The gripper needs an adapter to the robot's tool flange, 4,000 a year, that lets a technician take it off and put it back in exactly the same place.

Datum: tool face z = 0, on the flange's axis. The flange is 63 mm across, with a 31.5 H7 recess 6.2 mm deep and four M6 threads at 45° on a 50 mm circle. A 6 mm pin stands 4 mm out of it at (0, -25). That pin is only lightly pressed in and must not be able to creep out.

The gripper's body is 56 mm wide in x at y = 0, and 38 mm in y. Its cast sides fall away from there by 1°, so that it is 0.35 mm narrower at the side screws. Its flat foot stands at z = 8.5 and has two 3.03 mm reamed holes, 4.5 mm deep, at (±7, -8). Each side has two M4 threads at y = ±10, z = 22. Loads reach 36 N m in a sudden stop. Indoor use, with splashes.

Screws in clearance holes don't repeat a position, so location and clamping are kept apart. A spigot of 31.48 mm, 3 mm high, centres the bracket in the recess, and the flange's pin sets its angle. The gripper stands on a saddle at z = 8.5 with two 3 mm dowels. The screws only hold.

Base, saddle and two lugs form one constant section, so it is extruded in 6061-T6, sawn, and milled on both sides for the round plan, the spigot and the insides of the lugs. The die must leave at least 3 mm more metal under the base than the finished section has, for the spigot. Bent sheet would have no saddle.

The saddle is 21 mm wide and runs over the pin at (0, -25). There it is thick enough for a blind hole 4.5 mm deep, which shuts the pin in. It also leaves room beside it for the M6 heads.

The base is 3 mm thick, and so are the milled lugs at their screws. At 36 N m the lugs, 59 mm apart, carry about 610 N each. With the bolts 12 mm inward, that bends the base to roughly 130 MPa, about half of what 6061-T6 yields at.

Flat lugs exactly 56 mm apart wouldn't suit the gripper's sides. They would have no play for paint or tolerances, and touch the body only at y = 0. At each screw 0.17 mm would stay open, and closing it over 10 mm would take about 540 MPa, far past yield. So the lugs are extruded 3.5 mm thick, and milled inside from z = 7 up, at the same 1° as the gripper's sides and 0.2 mm clear of them. That puts them 56.4 mm apart at y = 0 and 56.05 mm at the screws.

The screws draw each lug in by 0.2 mm, which adds about 60 MPa: some 190 MPa in a sudden stop, still under the 240 MPa at which extruded 6061-T6 yields. Where a side is cast 0.1 mm small, it comes to about 220 MPa.

The model, in FreeCAD:

```python
"""Gripper bracket. Its spigot and the flange's pin locate it on the arm, and its saddle and two dowels locate the gripper: the screws only hold."""

import math

import FreeCAD as App
import Part
from FreeCAD import Vector

CLEARANCE = {2: 2.4, 2.5: 2.9, 3: 3.4, 4: 4.5, 6: 6.6, 8: 9}
DRILL_POINT = 0.3  # of the diameter
PRESS = 0.01  # off the radius: play for the spigot, and the press fit of the dowels' holes
LEAD_IN = 0.4
BOLT_ANGLES = (45, 135, 225, 315)
TOOL_R = 31.5
TOOL_BOLT_R = 25
TOOL_RECESS = 31.5
TOOL_PIN = 6
GRIP_X = 28
GRIP_HALF = 19
BRACKET, BRACKET_X, LUG_LENGTH, LUG_SCREW = 3, GRIP_X, 29, (22, 10)
GRIP_FOOT, SADDLE, BRACKET_CORNER = 8.5, 21, 4  # the gripper's flat foot stands on the bracket's saddle
GRIP_SLOPE = 0.0175  # the gripper's cast sides fall away by 1 degree from y = 0
LUG_STOCK, LUG_PLAY, LUG_MILLED = 0.5, 0.2, 7  # extruded thicker inside, then milled to this play from this z up
SPIGOT, TOOL_PIN_HOLE = 3, (TOOL_PIN + 0.03, 4.5)  # ISO 9409-1-50-4-M6: in the flange's recess, and blind over its pin
FOOT_DOWEL = (3, 8)
FOOT_DOWELS = ((7, 8), (-7, 8))
FLIP = App.Rotation(Vector(1, 0, 0), 180)


def circle_of(r, angles, z=0):
    return [Vector(r * math.cos(math.radians(a)), r * math.sin(math.radians(a)), z) for a in angles]


def outline(corners):
    """A polygon in the XZ plane; a corner's third number is its radius."""
    points = [Vector(c[0], 0, c[1]) for c in corners]
    paths = []
    for i, (corner, point) in enumerate(zip(corners, points)):
        if len(corner) == 2:
            paths.append([point])
            continue
        r = corner[2]
        back = (points[i - 1] - point).normalize()
        ahead = (points[(i + 1) % len(points)] - point).normalize()
        half = back.getAngle(ahead) / 2
        reach = r / math.tan(half)
        middle = point + (back + ahead).normalize() * (r / math.sin(half) - r)
        paths.append([point + back * reach, middle, point + ahead * reach])
    edges = []
    for i, path in enumerate(paths):
        edges.append(Part.LineSegment(paths[i - 1][-1], path[0]).toShape())
        if len(path) == 3:
            edges.append(Part.Arc(*path).toShape())
    return Part.Face(Part.Wire(edges))


def reamed(d, depth):
    """A reamed hole that runs down from z = 0, with the drilled hole below it."""
    drill = d - 0.2
    point = DRILL_POINT * drill
    hole = Part.makeCylinder(d / 2, depth, Vector(0, 0, -depth))
    drilled = Part.makeCylinder(drill / 2, 1, Vector(0, 0, -depth - 1))
    tip = Part.makeCone(0.01, drill / 2, point, Vector(0, 0, -depth - 1 - point))
    return hole.fuse(drilled).fuse(tip)


def bracket_side(saddle):
    """Half of the bracket's section, from its underside round a lug to the saddle."""
    outer, inner = BRACKET_X + BRACKET, BRACKET_X - LUG_STOCK
    return [(outer, 0, 2 * BRACKET), (outer, LUG_LENGTH), (inner, LUG_LENGTH), (inner, BRACKET, BRACKET), (SADDLE / 2, BRACKET, 1), (SADDLE / 2, saddle)]


def lug_room():
    """The plan of what is milled off inside a lug: it follows the gripper's side, with play."""
    middle, end = GRIP_X + LUG_PLAY, GRIP_HALF + 1
    edge = middle - end * GRIP_SLOPE
    return [(GRIP_X / 2, -end), (edge, -end), (middle, 0), (edge, end), (GRIP_X / 2, end)]


FOOT_DOWEL_PLACES = [Vector(x, -z, GRIP_FOOT) for x, z in FOOT_DOWELS]

side = bracket_side(GRIP_FOOT)
section = outline([*side, *((-c[0], *c[1:]) for c in side[::-1])])
section.translate(Vector(0, -TOOL_R - 1, 0))
bracket = section.extrude(Vector(0, 2 * (TOOL_R + 1), 0))

plan = Part.makeCylinder(TOOL_R, LUG_LENGTH)
plan = plan.fuse(Part.makeBox(4 * TOOL_R, 2 * GRIP_HALF, LUG_LENGTH, Vector(-2 * TOOL_R, -GRIP_HALF, 0))).removeSplitter()
corners = [e for e in plan.Edges if e.BoundBox.ZLength > LUG_LENGTH / 2 and abs(e.CenterOfMass.x) < TOOL_R]
plan = plan.makeFillet(BRACKET_CORNER, corners)
bracket = bracket.common(plan).removeSplitter()

lug_ends = [e for e in bracket.Edges if e.CenterOfMass.z > LUG_LENGTH - 0.01 and e.BoundBox.YLength < 0.01]
bracket = bracket.makeFillet(BRACKET_CORNER, lug_ends)

room_points = [Vector(x, y, LUG_MILLED) for x, y in lug_room()]
room = Part.Face(Part.makePolygon(room_points + room_points[:1])).extrude(Vector(0, 0, LUG_LENGTH))
for turn in (0, 180):
    bracket = bracket.cut(room.rotated(Vector(0, 0, 0), Vector(0, 0, 1), turn))

spigot = TOOL_RECESS / 2 - PRESS  # ISO 9409-1-50-4-M6
bracket = bracket.fuse(Part.makeCylinder(spigot, SPIGOT - LEAD_IN, Vector(0, 0, LEAD_IN - SPIGOT)))
bracket = bracket.fuse(Part.makeCone(spigot - LEAD_IN, spigot, LEAD_IN, Vector(0, 0, -SPIGOT))).removeSplitter()

holes = [Part.makeCylinder(CLEARANCE[6] / 2, LUG_LENGTH + 2, place) for place in circle_of(TOOL_BOLT_R, BOLT_ANGLES, -1)]
holes.append(reamed(*TOOL_PIN_HOLE).transformed(App.Placement(Vector(0, -TOOL_BOLT_R, 0), FLIP).toMatrix()))
for place in FOOT_DOWEL_PLACES:
    holes.append(reamed(FOOT_DOWEL[0] - 2 * PRESS, FOOT_DOWEL[1] / 2).translated(place))
for way in (1, -1):
    start = Vector(-TOOL_R - 1, way * LUG_SCREW[1], LUG_SCREW[0])
    holes.append(Part.makeCylinder(CLEARANCE[4] / 2, 2 * (TOOL_R + 1), start, Vector(1, 0, 0)))
for hole in holes:
    bracket = bracket.cut(hole)

result = bracket.removeSplitter()
Part.show(result)
```
